This part closes the top of a microscope's head and ties its two side plates together. The plates' inner faces stand 60 mm apart and each is 10 thick; measured from the optical axis at their upper edge, they run from 182 behind to 18 ahead, and three M3 screws come inward through each, 64, 118 and 172 behind the axis and 10 below the edge. The focusing tube with its rail rises through the part by up to 18.5, fills a section from 20 behind to 14 ahead of the axis, 14 to one side and 25 to the other, and must draw out forwards for service; the part carries no other load, works in dry rooms, and is needed 20 times a year.

The tube must leave forwards, so a round hole won't do. The opening is a U: a half circle of radius 30 centred 19 behind the axis, open to the front. Its straight sides line up with the plates' inner faces and clear the rail by 5 mm.

Behind the opening the part is a box 18 high, hollow from below, with 2 mm walls. The two arms beside the opening are full 10 mm bars, as wide as the plates under them.

Six lugs hang between the plates, 9 wide and 8 deep. They reach 16 below the edge, past the screws at 10, and hold brass inserts that face outward. Their tips are bevelled to find the gap.

Printed in PLA with the top face on the bed, the lugs grow upward and nothing needs support.

The model, in CadQuery:

```python
"""Head top. Origin: on the optical axis, level with the side plates' upper edge."""

import cadquery as cq

WALL = 2  # walls and decks of the hollow prints
INSERT_D = 4
BOSS = 9  # round an insert
HEAD_REAR, HEAD_FRONT, HEAD_W = -182, 18, 80
PLATE_T, PLATE_H, TOP_H = 10, 137, 18
INNER = HEAD_W / 2 - PLATE_T
CUT_OUT_X = -19  # centre of the top's round cut-out
HEAD_COLUMNS = [-172 + 54 * i for i in range(3)]
HEAD_ROWS = [10, PLATE_H / 2, PLATE_H - 10]
POST = 8  # depth of the lugs


def block(x0, x1, width, height):
    """A box from x0 to x1, centred across the head and standing on z = 0."""
    return cq.Workplane("XY", origin=(x0, 0, 0)).box(x1 - x0, width, height, centered=(False, True, False))


def post(d):
    """A cylinder of the top's height at the round cut-out."""
    return cq.Workplane("XY", origin=(CUT_OUT_X, 0, 0)).circle(d / 2).extrude(TOP_H)


z = HEAD_ROWS[2] - PLATE_H
top = (
    block(HEAD_REAR, HEAD_FRONT, HEAD_W, TOP_H)
    .cut(block(HEAD_REAR + WALL, CUT_OUT_X - 8, HEAD_W - 2 * WALL, TOP_H - WALL))
    .union(post(2 * (INNER + WALL)))
    .cut(post(2 * INNER))
    .cut(block(CUT_OUT_X, HEAD_FRONT, 2 * INNER, TOP_H))
)

# lugs between the side plates
for x in HEAD_COLUMNS:
    lug = (
        cq.Workplane("YZ", origin=(x - BOSS / 2, 0, 0))
        .polyline([
            (INNER - POST, TOP_H - WALL),
            (INNER - POST, z - 6),
            (INNER - 1, z - 6),
            (INNER, z - 5),
            (INNER, TOP_H - WALL),
        ])
        .close()
        .extrude(BOSS)
    )
    top = top.union(lug).union(lug.mirror("XZ"))

bores = (
    cq.Workplane("XZ")
    .pushPoints([(x, z) for x in HEAD_COLUMNS])
    .circle(INSERT_D / 2)
    .extrude(INNER, both=True)
)

result = top.cut(bores)
```
